A copper fuse jaw loses grip as it ages warm. This spring backs up its two leaves so that the contact pressure lasts. There are six in a switch, 240,000 a year.

Measured from the jaw's foot, in mm:
- The leaves are 8 wide. Outside they are about 10.3 apart at the foot and 8.7 apart at 19 high, just below the point where they grip the blade.
- A blade pushed in moves each leaf outward by 0.65.
- The jaw is welded to a copper bar that runs behind its foot. At the jaw the bar is either 3 thick and 10 wide, or 4 thick and narrower, reaching at most 4.6 to either side of the jaw's middle. The spring must reach both leaves without a hole in the bar.
- Room: 6.5 behind the foot, and 6.3 to either side.
- It is slid on along the bar and stays by its own grip.
- Warm, dry air; no corrosion that could crack hard steel.

With no hole allowed in the bar, the spring is a U that goes round behind it and presses on both leaves from outside. It is sheared and bent from spring steel strip on a multi-slide, formed closer than it sits so that it grips from the start.

The strip is 0.7 mm thick and 6 mm wide, narrower than the leaf. The legs run from 5.1 mm behind the foot to 19.2 mm in front, so they press close to the blade. That length also keeps the stress change small. A blade moving each leg 0.65 mm adds 1.5 x 206,000 x 0.7 x 0.65 / 24.3² = 240 MPa; a leg of half the length would see four times as much.

The corners have an inside radius of 2.8 mm, four times the thickness. Zinc flake protects the steel without the acid plating that makes hard springs brittle.

CAD program (build123d, mm):

```python
"""Jaw spring, drawn as it sits on the jaw; it is formed with its legs closer together."""

from build123d import *

DRAFT = 0.5
FRONT = Plane.XZ
CLIP_T, CLIP_R, CLIP_W = 0.7, 2.8, 6


def mirrored(half):
    """A symmetric run of points from its right half."""
    return [(-p[0], *p[1:]) for p in half[::-1]] + half


def outline(points):
    """A face through corners (u, v), rounded corners (u, v, r) or arcs (through u, v, to u, v)."""
    with BuildSketch() as sketch:
        with BuildLine():
            if all(len(p) < 4 for p in points):
                FilletPolyline([p[:2] for p in points], radius=[sum(p[2:]) for p in points], close=True)
            else:
                for a, b in zip(points, points[1:] + points[:1]):
                    if len(b) == 4:
                        ThreePointArc(a[-2:], b[:2], b[2:])
                    elif a[-2:] != b:
                        Line(a[-2:], b)
        make_face()
    face = sketch.face()
    return face if face.normal_at().Z > 0 else -face


def pad(points, start, end, mode=Mode.ADD, on=FRONT, draft=DRAFT, pair=False):
    """Extrudes an outline from start to end, narrowing by the draft; pair repeats it on the other side."""
    solid = Solid.extrude(outline(points), (0, 0, abs(end - start)))
    if draft:
        solid = solid.draft(solid.faces().filter_by(Plane.XY, reverse=True), Plane.XY, draft)
    solid = on.offset(start) * (solid if end > start else solid.mirror(Plane.XY))
    return solid if mode == Mode.PRIVATE else add([solid, solid.mirror(Plane.YZ)] if pair else solid, mode=mode)


JAW_SPRING = mirrored([(6.05, -5.1), (4.64, 19.2)]), CLIP_T, CLIP_R


def strip(form, w0, w1):
    """A bent strip with its centre line in XY and its width along Z."""
    points, thick, radius = form
    ways = [(Vector(b) - a).normalized() for a, b in zip(points, points[1:])]
    left, right = [], []
    for point, a, b in zip(points, ways[:1] + ways, ways + ways[-1:]):
        mitre, turn = (a + b).rotate(Axis.Z, 90) * (thick / 2 / (1 + a.dot(b))), a.cross(b).Z
        for skin, s in ((left, 1), (right, -1)):
            corner = mitre * s + point
            skin.append((corner.X, corner.Y, 0 if a is b else radius + thick * (turn * s < 0)))
    pad(left + right[::-1], w0, w1, on=Plane.XY, draft=0)


with BuildPart() as spring:
    strip(JAW_SPRING, -CLIP_W / 2, CLIP_W / 2)

result = spring.part
```
